- Four M4 screws tie a vacuum oven's hot chamber to its cool front plate. At each one, this part lets the screw be tight while the chamber can still grow.
- Stack, measured outward from the chamber's tapped lug: a ceramic spacer 3 mm thick, with a bore of 7.5 mm; then the steel front plate, 1.2 mm plus 0.08 mm of paint.
- The plate's slot is 9 mm wide and 11 mm high. Cold, the screw stands in its middle.
- Hot, the lug moves up to 1 mm upward and 0.5 mm sideways.
- The door's springs push each lug backward with 34 N, and the plate must hold it. Vacuum adds nothing.
- The screw's button head is 7.6 mm wide and 2.2 mm high. The closed door's edge stays 4 mm in front of the plate.
- The lug reaches 180 °C and more.
- 3,200 a year.

If the screw clamped the plate, the growing chamber would bend the plate or work the screw loose. So the screw clamps a collared sleeve onto the lug, and the plate slides under the collar.

The shank is 4.5 mm long, against 4.28 mm of spacer and painted plate. That leaves 0.22 mm of play. As this length sets the play, its foot and the collar's underside are turned in one set-up.

At 7 mm the shank can move 1 mm sideways and 2 mm up or down in the slot, twice what heat asks for. The 14 mm collar covers the slot's ends by 1.5 mm, and still by 0.5 mm when the lug has risen.

The collar is only 1 mm thick. With play and screw head it stands 3.5 mm before the bare plate, just clear of the door.

Stainless steel 303 turns easily and needs no plating that heat could spoil. The bore is 4.2 mm for the M4 screw.

The model, in OpenSCAD:

```openscad
/* Flange sleeve. Screwed hard onto a lug, it takes the screw's preload. The front plate slides under its collar, pressed only by a door spring's 34 N,
as heat moves the lug up to 1 upward and 0.5 outward */

$fn = 96;

SHEET = 1.2;
SPACER_T = 3;
RIM_STEP = SHEET + SPACER_T;
LUG_SLEEVE_D = 7;
LUG_SLEEVE_BORE = 4.2;
LUG_COLLAR_D = 14;
LUG_COLLAR_T = 1;
LUG_FLOAT = 0.3;  // the front plate's room between spacer and collar, of which its paint takes 0.08
LUG_SLEEVE_L = RIM_STEP + LUG_FLOAT;
CHAMFER = 0.2;

top = LUG_SLEEVE_L + LUG_COLLAR_T;

// Half section: x is the radius, y the height
rotate_extrude()
    polygon([
        [LUG_SLEEVE_BORE / 2, 0],
        [LUG_SLEEVE_D / 2 - CHAMFER, 0],
        [LUG_SLEEVE_D / 2, CHAMFER],
        [LUG_SLEEVE_D / 2, LUG_SLEEVE_L],
        [LUG_COLLAR_D / 2, LUG_SLEEVE_L],
        [LUG_COLLAR_D / 2, top - CHAMFER],
        [LUG_COLLAR_D / 2 - CHAMFER, top],
        [LUG_SLEEVE_BORE / 2, top]
    ]);
```
